Round the tail end of the raised spine on a toy quadcopter's bright canopy, a U-shaped opening has to be filled with a dark insert that marks the tail. Measured from the middle of the aircraft, x aft and z from the ground, the opening runs from x = 36 to 62. Its outer half width falls from 16.7 to 15.3 mm and its rear corners have 3 mm radii. The canopy offers a flat seat round it, facing down at z = 48.4 and 1.5 mm wide, and two 1.1 mm pilot holes at (45, ±6). The spine is hollow there, with its inner flanks about 11.4 mm either side of the middle at x = 48. Thin lamp leads pass underneath. The only load is a finger pressing from above. 100,000 are needed each year.

The insert carries nothing but a finger's push, so a flat 1 mm plate of dark ABS is enough. It goes in from below: it overlaps the opening by 1.2 mm all round and stays inside the 1.5 mm seat. No screw shows from outside.

Two 1.4 mm screws at (45, ±6) pull it up against the seat. In its 1.6 mm clearance holes it can shift by only 0.1 mm each way, which the overlap hides. A rib 1.5 mm high stands just behind them and fits between the spine's flanks with 0.2 to 0.3 mm to spare on each side. That is too loose to centre the screwed plate; the rib only guides it sideways to its screws. The dark border keeps its shape in any case, since the canopy's own edges bound it.

Injection moulding suits the plate. Its edge leans 3°, and the mould parts at the top face, so any flash lies on the hidden overlap.

The part in FreeCAD (millimetres):

```python
"""Tail panel. The dark insert behind the spine. Its rib guides it sideways into the spine."""

import math
import FreeCAD as App
import Part
from FreeCAD import Vector

SEAM = 35  # the level joint of all shells
WALL = 1.0
GAP = 0.1  # between mouldings that lie side by side
NOSE = [(-68.5, 8), (-67, 15.5), (-57.5, 26.2), (-14.8, 29.5)]
WAIST = [(-8.8, 24.3), (-5.2, 23.5), (15, 23.5)]
CANOPY_DRAFT = 3.5
CANOPY_TOP = 58
SPINE_REAR = [(27, 17), (53.6, 12)]  # the middle and the end of its curved flank
SPINE_ROOT_Y = 19.3
OPENING = [(36, 16.7), (62, 15.3)]  # round the tail panel
OPENING_R, PANEL_Z = 3, 48.4
SMALL = (1.4, 2.7, 1.16, 1.1, 1.6)
PANEL_SCREW = (45, 6)


def tan(degrees):
    return math.tan(math.radians(degrees))


def on_line(a, b, y):
    """The point at y on the line through a and b."""
    return a[0] + (b[0] - a[0]) * (y - a[1]) / (b[1] - a[1]), y


def outline(points, inset=0.0):
    """The corners of an anticlockwise polygon with each side moved inward by inset."""
    corners = [Vector(x, y, 0) for x, y in points]
    moved = []
    for before, here, after in zip(corners[-1:] + corners, corners, corners[1:] + corners[:1]):
        a, b = (Vector(0, 0, 1).cross(way).normalize() for way in (here - before, after - here))
        moved.append(here + (a + b) * (inset / (1 + a.dot(b))))
    return moved


def both_sides(half):
    return [(x, -y) for x, y in half] + half[::-1]


def rib(x0, x1, y0, y1, z0, z1, angle=0.5):
    """A rib of the given sizes at its free end z1, rooted at z0; its long sides have draft."""
    d = (z1 - z0) * tan(angle)
    profile = Part.makePolygon([
        Vector(x0 - d, y0, z0),
        Vector(x1 + d, y0, z0),
        Vector(x1, y0, z1),
        Vector(x0, y0, z1),
        Vector(x0 - d, y0, z0),
    ])
    return Part.Face(profile).extrude(Vector(0, y1 - y0, 0))


def spine_flanks(t, z0, z1, angle):
    """The room between the curved flanks of the spine, inset by t at z0; it narrows upward by the draft angle."""
    scoop = [on_line(NOSE[-1], WAIST[0], y) for y in (34, SPINE_ROOT_Y)]
    end, middle, root = outline(both_sides([*scoop, *SPINE_REAR]), t)[4:7]
    arc = Part.Circle(root, middle, end)
    x, y, r = arc.Center.x, arc.Center.y, arc.Radius
    left, right = [
        Part.makeCone(r, r - (z1 - z0) * tan(angle), z1 - z0, Vector(x, side * y, z0))
        for side in (1, -1)
    ]
    return left.common(right)


def mirrored(points):
    return [(x, side * y) for x, y in points for side in (1, -1)]


def opening_plan(z, inset=0.0):
    """The opening at height z, with its two rear corners rounded."""
    corners = outline(both_sides(OPENING), inset)
    centre = outline(both_sides(OPENING), OPENING_R)[2]
    r = OPENING_R - inset
    (x0, y0), (x1, y1) = OPENING
    flank = math.atan2(x1 - x0, y0 - y1)  # direction square to the flank
    left = [centre + Vector(r * math.cos(a), r * math.sin(a), 0) for a in (0, flank / 2, flank)]
    right = [Vector(p.x, -p.y, 0) for p in reversed(left)]
    plan = Part.Wire([
        Part.LineSegment(corners[0], right[0]).toShape(),
        Part.Arc(*right).toShape(),
        Part.LineSegment(right[2], left[0]).toShape(),
        Part.Arc(*left).toShape(),
        Part.LineSegment(left[2], corners[3]).toShape(),
        Part.LineSegment(corners[3], corners[0]).toShape(),
    ])
    plan.translate(Vector(0, 0, z))
    return plan


panel = Part.makeLoft([
    opening_plan(PANEL_Z - WALL, -1.2 + WALL * tan(3)),
    opening_plan(PANEL_Z, -1.2),
], True, True)

guide = rib(PANEL_SCREW[0] + 3, PANEL_SCREW[0] + 3 + WALL, -20, 20, PANEL_Z, PANEL_Z + 1.5)
inset = WALL + 2 * GAP + (PANEL_Z - SEAM) * tan(CANOPY_DRAFT)
guide = guide.common(spine_flanks(inset, PANEL_Z, CANOPY_TOP, CANOPY_DRAFT))
panel = panel.fuse(guide).removeSplitter()

for x, y in mirrored([PANEL_SCREW]):
    panel = panel.cut(Part.makeCylinder(SMALL[4] / 2, WALL + 2, Vector(x, y, PANEL_Z - WALL - 1)))

result = panel
Part.show(result)
```
